Two joints on a lifting boom share this pivot, one at its tip and one at its lift cylinder. At both, the pin passes through a fork 86 mm wide over its outer faces, with 25 mm bores in walls 15 mm thick. Between the walls swings an eye with 25 mm plain bushes; at the tip these are two, each 21.5 mm long, with their centres 33.5 mm apart. The load reaches 13 kN at the cylinder. At the tip it reaches 23 kN, or 12 kN together with 870 N·m that tries to tip the eye sideways on the pin. The eye rocks slowly through less than 90°. The pin must neither turn nor creep in the fork, and must come out for service from one side. Eighty are needed a year.

The sideways moment at the tip decides. Over walls 71 mm apart, 870 N·m gives 12 kN, and half of the 12 kN load adds 6, so one wall takes up to 18 kN. It acts about 19 mm from the centre of the nearer bush and bends the pin with some 340 N·m, or 220 MPa in 25 mm, which 42CrMo4 takes well. That bush sees about 60 MPa.

The pin is turned, slotted, induction hardened and ground to 24.96 mm. The hard, smooth skin is for the bushes, which would wear a soft pin.

It is 98 mm long: 10 mm stands out at one end and 2 mm at the other. In the longer end a flat-bottomed slot, 4 mm deep and 5.6 mm wide, takes a 5 mm keeper plate that is screwed to the fork. The keeper stops both turning and creeping, and the slot lies outside the bent length. A chamfer at the tip leads the pin through the bushes.

CAD program (OpenSCAD, mm):

```openscad
// Knuckle pin.

$fn = 96;

PLATE = 10;
THIN_PLATE = 5;
BOOM_W = 66;
PIN = 25;
PIN_PLAY = 0.04;
PIN_TOP = 10;
PIN_TIP = 2;
KEEPER_BITE = 4;
KEEPER_PLAY = 0.3;

diameter = PIN;
span = BOOM_W + 2 * PLATE;

r = (diameter - PIN_PLAY) / 2;
tip = -span - PIN_TIP;

// A solid of revolution about z from [radius, z] corners.
module turned(profile) {
    rotate_extrude()
        polygon(profile);
}

module pin() {
    difference() {
        turned([
            [0, tip],
            [r - 1, tip],
            [r, tip + 1.5],
            [r, PIN_TOP - 1],
            [r - 1, PIN_TOP],
            [0, PIN_TOP]
        ]);
        translate([diameter / 2 - KEEPER_BITE, -diameter / 2, -KEEPER_PLAY])
            cube([diameter, diameter, THIN_PLATE + 2 * KEEPER_PLAY]);
    }
}

pin();
```
